On a powered rehabilitation glove, one piece of the back joins the hand's back panel to the middle fingertip's cap, across the knuckle. Coordinates are in mm on the glove's back, y toward the fingertips.

- Back panel: sewn along y = 80, from x = −14 to 5.5.
- Index finger's piece: borders it on the left, up to (−16, 96).
- Ring finger's piece: borders it on the right, up to (5, 100).
- Cap: its mouth lies at y = 118.5, centred on x = −4.5, and is 23.5 wide.
- Two actuator clips, 16 wide, stand on it at y = 86 and 103. Each has two 2 mm studs that pierce it, 6.4 apart, and a backing plate 0.8 thick that must not press on the skin. A third clip, 5.6 long and centred at y = 120, bridges the joint with the cap.
- It holds back the actuator's thrust of up to 18 N, and stretches as the knuckle bends by 85°.
- Worn on the skin; 20,000 a year.

This piece has to stretch over a knuckle and still hold 18 N, so I use a fabric of neoprene foam faced on both sides: the foam gives and the facings carry. At 1.5 mm it is thick enough for a 0.8 mm backing plate to sink in.

The outline is six straight edges, cut flat on a steel-rule die. It starts at the panel's full 19.5 mm seam and follows the neighbouring pieces to the two points where the fingers part. From there it narrows to 17 mm, inside the cap's 23.5 mm mouth, which keeps cloth off the finger's sides. The end stops at y = 118.3, just short of the cap's mouth, so the two edges meet without a lump.

The weakest line runs through the studs at y = 103. About 16 mm of cloth is left there, so 18 N gives 18 / (16 × 1.5) = 0.75 MPa. A pull test should confirm the pierced holes.

The part in CadQuery (millimetres):

```python
"""Middle strip."""

import cadquery as cq

CLOTH = 1.5
MIDDLE = {"x": -4.5, "y": 81, "mouth": 37.5}
BACK_OUTLINE = [(-44, 46), (23, 46), (36, 53), (44.5, 67), (30, 78), (23, 73), (6, 77), (5.5, 80), (-14, 80), (-14, 73), (-33, 68), (-44, 58)]
STRIP_W = 17


def strip_outline(d):
    """A finger of the back panel, from behind the knuckle to the cap's mouth."""
    right, left = ((d["x"] + side * STRIP_W / 2, d["y"] + d["mouth"] - 0.2) for side in (1, -1))
    b = BACK_OUTLINE
    return [b[8], b[7], (5, 100), right, left, (-16, 96)]


outline = strip_outline(MIDDLE)

result = cq.Workplane("XY").polyline(outline).close().extrude(CLOTH)
```
